Needed: a holder that grips a round underwater camera and tilts on a post.

1. Camera: smooth tube 69.95 mm across, with a head 71.95 mm across on its front 22 mm; 135 mm long in all, 0.78 kg. It must slide out forward for service and must not be drilled.
2. The post offers one cheek, 6 mm thick, with a 6.6 mm hole; an M6 × 16 screw comes through it. The pivot is 58 mm from the camera's axis and square to it.
3. The cheek ends 8 mm past the pivot toward the camera. On the other side, a step lies 13 mm from the pivot. The holder turns between them.
4. A knock can put 230 N on the camera, along its axis.
5. Used in fuel or water, ten a year.

A split ring grips the tube all round without marking it. The bore is 70 mm, the wall 6 mm and the width 15 mm. One M5 screw draws the ears together across a 4.5 mm slit; one ear is drilled and the other tapped, so there is no nut to lose.

Opposite the slit a lug, 12 mm thick, runs out to 66 mm, 8 mm past the pivot. Its corner sweeps 11 mm and clears the post's step. The ring's outside, at 41 mm, is 9 mm clear of the cheek when the two stand in line. The M6 thread goes right through the lug, and the screw reaches 10 mm into it.

If the joint held fast, the knock would bend the lug most at that thread: 230 × 58 = 13.3 N m over 421 mm³, or 32 MPa. But the screw does not hold that much: tightened to 6 kN, with a friction of 0.15 at a mean radius of 5.5 mm, it grips with 5 N m. From about 85 N the camera turns on the post, which can also slacken the screw; after a knock it must be aimed again and the screw retightened. Ring, ears and lug are one outline, so the part is milled from a block of 6061-T6 and then slit.

The part in FreeCAD (millimetres):

```python
"""Camera clamp."""

import math

import FreeCAD as App
import Part
from FreeCAD import Vector

CLEAR = {3: 3.4, 4: 4.5, 5: 5.5, 6: 6.6, 8: 9, 10: 11}  # clearance holes, ISO 273 medium
RING_WALL = 6  # of the clamp ring
RING_W = 15
SLIT = 4.5
EAR = (22, 15)  # wide, high
RING_FILLET = 4
CAMERA_D = 70
CAMERA_LUG = 12
CAMERA_PIVOT = 58  # from its axis
X = Vector(1, 0, 0)


def holes(shape, points, way, d, depth):
    """Holes that start at points, on a face that looks along way."""
    return shape.cut([Part.makeCylinder(d / 2, depth, p, way * -1) for p in points])


def ear_at(bore):
    return bore / 2 + RING_WALL + EAR[1] / 2


def root_fillet(outer, width):
    """Start, middle and end (x, y) of the fillet from a wall at width / 2 to the ring."""
    x = width / 2 + RING_FILLET
    y = math.sqrt((outer + RING_FILLET) ** 2 - x ** 2)
    k = outer / (outer + RING_FILLET)
    middle = math.pi + math.atan2(y, x) / 2
    return (
        (width / 2, y),
        (x + RING_FILLET * math.cos(middle), y + RING_FILLET * math.sin(middle)),
        (k * x, k * y),
    )


def split_ring(bore, foot_width, foot_reach):
    """A clamp ring with its foot toward -y; a screw draws its ears together."""
    outer = bore / 2 + RING_WALL
    top = outer + EAR[1]
    slit_y = math.sqrt((bore / 2) ** 2 - (SLIT / 2) ** 2)
    ear = root_fillet(outer, EAR[0])
    foot = [(x, -y) for x, y in root_fillet(outer, foot_width)]

    def point(x, y):
        return Vector(x, y, -RING_W / 2)

    def half(s):
        """Edges of one side, from the slit round to the end of the foot."""
        def side(p):
            return point(s * p[0], p[1])

        return [
            Part.makeLine(side((SLIT / 2, slit_y)), side((SLIT / 2, top))),
            Part.makeLine(side((SLIT / 2, top)), side((EAR[0] / 2, top))),
            Part.makeLine(side((EAR[0] / 2, top)), side(ear[0])),
            Part.Arc(*[side(p) for p in ear]).toShape(),
            Part.Arc(side(ear[2]), side((outer, 0)), side(foot[2])).toShape(),
            Part.Arc(*[side(p) for p in reversed(foot)]).toShape(),
            Part.makeLine(side(foot[0]), side((foot_width / 2, -foot_reach))),
        ]

    foot_end = Part.makeLine(point(foot_width / 2, -foot_reach), point(-foot_width / 2, -foot_reach))
    inside = Part.Arc(point(-SLIT / 2, slit_y), point(0, -bore / 2), point(SLIT / 2, slit_y)).toShape()
    profile = Part.Wire(half(1) + [foot_end] + half(-1)[::-1] + [inside])
    clamp = Part.Face(profile).extrude(Vector(0, 0, RING_W))

    for s, d in ((1, CLEAR[5]), (-1, 5)):
        clamp = holes(clamp, [Vector(s * EAR[0] / 2, ear_at(bore), 0)], X * s, d, EAR[0] / 2)
    return clamp


clamp = split_ring(CAMERA_D, CAMERA_LUG, CAMERA_PIVOT + 8)
clamp = holes(clamp, [Vector(CAMERA_LUG / 2, -CAMERA_PIVOT, 0)], X, 6, CAMERA_LUG)

result = clamp
Part.show(result)
```
